A control terminal in a motor starter holds one wire against a flat contact blade, and this spring does the pressing. Sizes start at the corner where the blade's face meets the plug's floor: X away from the blade, Z up towards the wire entry.

- Wire: 0.25 to 1.5 mm² in a ferrule, pushed down along the blade. A pull on it must tighten the grip.
- Room: X 3.9 to 12.7, 13 mm high, 5.8 mm wide. From there to the blade, a pocket 3.8 mm wide and 8.2 mm high.
- Support: the floor, the wall at X 12.7, and a post from X 9.1 to 11.5, 10.5 mm high.
- Release: a pusher's edge at X 4.7, Z 8.6 moves down 2 mm and must open a 1.6 mm gap. The spring returns it.
- Pusher stops: one on each side at X 4.1 to 5.3, up to Z 6.6, with 3.6 mm between them.
- Air up to 40 °C; 240,000 a year.

The wire must go in freely and be gripped harder when pulled. So a 0.5 mm strip stands on the floor, turns through 135° and slopes down at 45° to the blade. Its square-cut tip points the way the wire goes in, and a pull wedges it. At rest the tip stands 0.3 mm from the blade. The thinnest wire's crimped ferrule is about 0.8 mm thick, so even that bends it by 0.5 mm.

A tip that touched the blade would lie 6.1 mm below the bend's centre. The pusher bears 5.2 mm beside the centre and 1.4 mm below it, and on a 45° slope both count towards its lever. A 2 mm push would therefore open roughly 2 x 6.1 / (5.2 + 1.4) = 1.8 mm, less some 0.3 mm for the standing leg's lean, the flexing of the bend and friction at the pusher's edge. That would leave about 1.5 mm and miss the 1.6 mm gap by about 0.1 mm. So the tip ends 0.3 mm short of the blade, which takes 0.4 mm off the strip's length. Pushed down, the strip slopes at about 60°, where this adds 0.4 x cos 60° = 0.2 mm: the gap opens to about 1.7 mm. The price is a weaker grip on thin wires. The 1.6 mm gap is to be tested, as is the wire pull, first on the thinnest wire.

The strip is 5.5 mm wide round the bend and tapers to 3.5 mm to pass between the stops. The standing leg has 0.6 mm to the post, so it flexes too and relieves the bend.

Hard 301 strip gives the spring force and needs no plating. It could crack in a tight bend, so the inside radius is 2.2 mm, over four thicknesses. At 240,000 a year, stamping and bending on a multi-slide pays.

The part in FreeCAD (millimetres):

```python
"""Clamp spring. Here x runs towards the blade, whose face is at x = 5.9, and the plug's floor is at z = -16."""

import FreeCAD as App
import Part
from FreeCAD import Vector
from math import cos, radians, sin, tan

PLUG_DEPTH = 16
BLADE_X = 5.9
LEAF_T, LEAF_W, LEAF_R, LEAF_ANGLE, LEAF_AT = 0.5, 5.5, 2.2, 45, (-4, -6)
LEAF_TIP = 3.5
LEAF_TAPER = (-1.2, 0.7)
LEAF_GAP = 0.3  # between tip and blade at rest, so that the pusher opens 1.6


def leaf_z(x, radius=LEAF_R + LEAF_T):
    """Height at x of the clamp spring's sloping leg: its upper face, or with LEAF_R its lower one."""
    return LEAF_AT[1] + radius / cos(radians(LEAF_ANGLE)) - (x - LEAF_AT[0]) * tan(radians(LEAF_ANGLE))


def side_point(x, z):
    """A point of the side profile, on the low y side of the leaf."""
    return Vector(x, -LEAF_W / 2, z)


def bend(radius):
    """The bend's arc, from the upright leg to the sloping one."""
    end = 90 - LEAF_ANGLE
    return Part.Arc(*[side_point(LEAF_AT[0] + radius * cos(radians(a)), LEAF_AT[1] + radius * sin(radians(a)))
                      for a in (180, (180 + end) / 2, end)])


outer, inner = LEAF_AT[0] - LEAF_R - LEAF_T, LEAF_AT[0] - LEAF_R
tip = BLADE_X - LEAF_GAP
heel = tip - LEAF_T * sin(radians(LEAF_ANGLE))

inner_bend, outer_bend = bend(LEAF_R), bend(LEAF_R + LEAF_T)
inner_foot, outer_foot = side_point(inner, -PLUG_DEPTH), side_point(outer, -PLUG_DEPTH)
inner_tip, outer_tip = side_point(heel, leaf_z(heel, LEAF_R)), side_point(tip, leaf_z(tip))
profile = Part.Wire([
    Part.LineSegment(outer_foot, inner_foot).toShape(),
    Part.LineSegment(inner_foot, inner_bend.StartPoint).toShape(),
    inner_bend.toShape(),
    Part.LineSegment(inner_bend.EndPoint, inner_tip).toShape(),
    Part.LineSegment(inner_tip, outer_tip).toShape(),
    Part.LineSegment(outer_tip, outer_bend.EndPoint).toShape(),
    outer_bend.toShape(),
    Part.LineSegment(outer_bend.StartPoint, outer_foot).toShape(),
])
spring = Part.Face(profile).extrude(Vector(0, LEAF_W, 0))

# Narrow the sloping leg towards its tip
for side in (-1, 1):
    waste = [(LEAF_TAPER[0], LEAF_W / 2), (LEAF_TAPER[1], LEAF_TIP / 2), (BLADE_X + 1, LEAF_TIP / 2),
             (BLADE_X + 1, LEAF_W / 2 + 1), (LEAF_TAPER[0], LEAF_W / 2 + 1)]
    outline = Part.makePolygon([Vector(x, side * y, -PLUG_DEPTH) for x, y in waste + waste[:1]])
    spring = spring.cut(Part.Face(outline).extrude(Vector(0, 0, PLUG_DEPTH)))

result = spring
Part.show(result)
```
